- The front of a toy's drive box, and the side the customer sees first. It should look friendly.
- Datum: middle of the lower edge, mm.
- Below: a base 100 wide, with slots 10.3 long at x = ±35.
- Above: a lid whose underside is 62.5 up.
- Sides: two upright sheets, 2.3 to 2.7 thick, with middles at x = ±46.25. Each has a tab 10.5 long, centred 31.25 up.
- Behind: bolt heads come within 1.3 of the inner face.
- A plate 22.5 behind the inner face shields the gears. Between heights 20 and 47 it covers x = -22.5 to 22.5.
- An 8 mm finger must not reach the gears.
- Indoor use, handled by children; 30,000 a year.

This wall has two jobs: to tie the side walls together and to carry a face. Laser-cut 2.5 mm plywood does both, since the same beam can cut through or only score.

The sheet is 100 x 62.5 mm and fills the space between base and lid. Two tabs drop into the base, and a 10.3 mm slot near each end grips a side wall's tab. That leaves 2.4 mm of wood outside each slot.

The eyes are 9 mm holes at x = ±17.5, 39 mm up. A thin finger can enter them, so they sit wholly in front of the plate that shields the gears: their outer edges reach 22 mm and their tops 43.5. A slanted finger still has to be tried with a probe.

Nose and smile are scored lines, 0.5 wide and 0.3 deep. They add nothing behind the wall, where the bolt heads are only 1.3 mm away.

CAD program (CadQuery, mm):

```python
"""Front wall, lying on its inner face: y runs up from the middle of the lower edge, z to the front."""

import cadquery as cq

T = 2.5  # sheet thickness; 2.3 to 2.7 as delivered
BOX_TAB = 10.5  # tab length in the box
TAB_GRIP = 0.2  # a slot is this much shorter than its tab, which crushes to fit
SLOT_PLAY = 0.2
SLOT_W = T + SLOT_PLAY  # slots take the thickest sheet
NIB_L, NIB_H = 1.2, 0.2  # crush nibs on their walls centre the sheet, and reach the thinnest
LEAD_IN = 0.4  # chamfer on tabs
BOX_W = 100
WALL_H = 62.5
LEDGE = 2.5  # from each end of this wall to the side wall's outer face
SIDE_X = BOX_W / 2 - LEDGE - T / 2
WALL_TAB_X = 35
EYE_D, EYE_X, EYE_H = 9, 17.5, 39
NOSE_H, NOSE_L = 37.5, 17.5
SMILE_X, SMILE_TOP, SMILE_BOTTOM = 17.5, 22, 9.5
SCORE_W, SCORE_DEPTH = 0.5, 0.3  # nose and smile
ON_FOOT = (True, False, False)


def tab(length, reach=T):
    """A chamfered tab that points to -y."""
    half = length / 2
    return (
        cq.Workplane("XY")
        .polyline([(-half, 0), (-half, LEAD_IN - reach), (LEAD_IN - half, -reach), (half - LEAD_IN, -reach), (half, LEAD_IN - reach), (half, 0)])
        .close()
        .extrude(T)
    )


def nibbed(start, end):
    """One wall of a slot, with two crush nibs: pairs of along and across."""
    half, quarter = SLOT_W / 2, (end - start) / 4
    nib = [(-NIB_L / 2, half), (0, half - NIB_H), (NIB_L / 2, half)]
    return [(start, half), *[(at + u, v) for at in (start + quarter, end - quarter) for u, v in nib], (end, half)]


def slot(length, rotation=0):
    half = (length - TAB_GRIP) / 2
    wall = nibbed(-half, half)
    return (
        cq.Workplane("XY")
        .polyline([(u, -v) for u, v in wall] + wall[::-1])
        .close()
        .extrude(T)
        .rotate((0, 0, 0), (0, 0, 1), rotation)
    )


wall = cq.Workplane("XY").box(BOX_W, WALL_H, T, centered=ON_FOOT)
for side in (-1, 1):
    wall = wall.union(tab(BOX_TAB).translate((side * WALL_TAB_X, 0, 0)))
    wall = wall.cut(slot(BOX_TAB, 90).translate((side * SIDE_X, WALL_H / 2, 0)))

eyes = cq.Workplane("XY").pushPoints([(-EYE_X, EYE_H), (EYE_X, EYE_H)]).circle(EYE_D / 2).extrude(T)

front = cq.Workplane("XY", origin=(0, 0, T))
nose = front.center(0, NOSE_H).rect(SCORE_W, NOSE_L).extrude(-SCORE_DEPTH)
smile = (
    cq.Workplane("XY", origin=(0, 0, T))
    .moveTo(-SMILE_X, SMILE_TOP)
    .threePointArc((0, SMILE_BOTTOM), (SMILE_X, SMILE_TOP))
    .offset2D(SCORE_W / 2)
    .extrude(-SCORE_DEPTH)
)

result = wall.cut(eyes).cut(nose).cut(smile)
```
